- Job: the moving half of the end stop that limits how far a welding robot's turret can turn on its base.
- Datum: the turret's vertical axis and its flat underside.
- Turret (cast iron): a radial slot 35.1 mm wide, its floor 14 mm above the underside, with straight walls from radius 132 to 172.5 mm. Two M12 threads, 20 mm deep, in its floor at radii 133.5 and 158.5 mm.
- Buffers: a polyurethane block on the base meets the part from either side, at radii 122 to 164 mm, from 3 to 38 mm below the underside.
- Room: radius 111 to 175 mm, and down to 40 mm below the underside.
- Load: 60 kN sideways when the arm runs into a buffer at speed. Rare.
- Surroundings: closed and dry.
- Quantity: 400 a year.

The part is a plain block that has to take 60 kN sideways, so it is sawn from C45 bar and drilled. It is 35 mm wide to fit the slot, whose walls take the sideways push. The screws hold it up and keep it from tilting.

It is 52 mm long, which covers the buffer's whole 42 mm, and 50 mm high. That leaves 36 mm below the turret and 4 mm of air above the floor.

The buffer's push is centred 19.5 mm below the slot's mouth. The bending moment there is 60 kN × 19.5 mm = 1170 N m. Less the two holes, the section modulus is about 10,400 mm³, so the stress is 112 MPa, well under the yield of C45.

Two 13.5 mm holes take the M12 screws. Counterbores 20 mm wide and 12 mm deep sink the heads flush, so nothing hangs into the gap below.

The model, in CadQuery:

```python
"""J1 stop, drawn upside down: z = 0 is the face on the slot's floor, 14 mm above the turret's underside, and z points down.
x points away from the turret's axis, and x = 0 is at radius 146 mm."""

import cadquery as cq

CLEAR = {3: 3.4, 4: 4.5, 5: 5.5, 6: 6.6, 8: 9, 10: 11, 12: 13.5, 14: 15.5, 16: 18}  # ISO 273
STOP = (52, 35, 50)
J1_STOP_TAPS = [(-12.5, 0), (12.5, 0)]

stop = (
    cq.Workplane("XY")
    .box(*STOP, centered=(True, True, False))
    .faces(">Z")
    .workplane()
    .pushPoints(J1_STOP_TAPS)
    .cboreHole(CLEAR[12], 20, 12)
)

result = stop
```
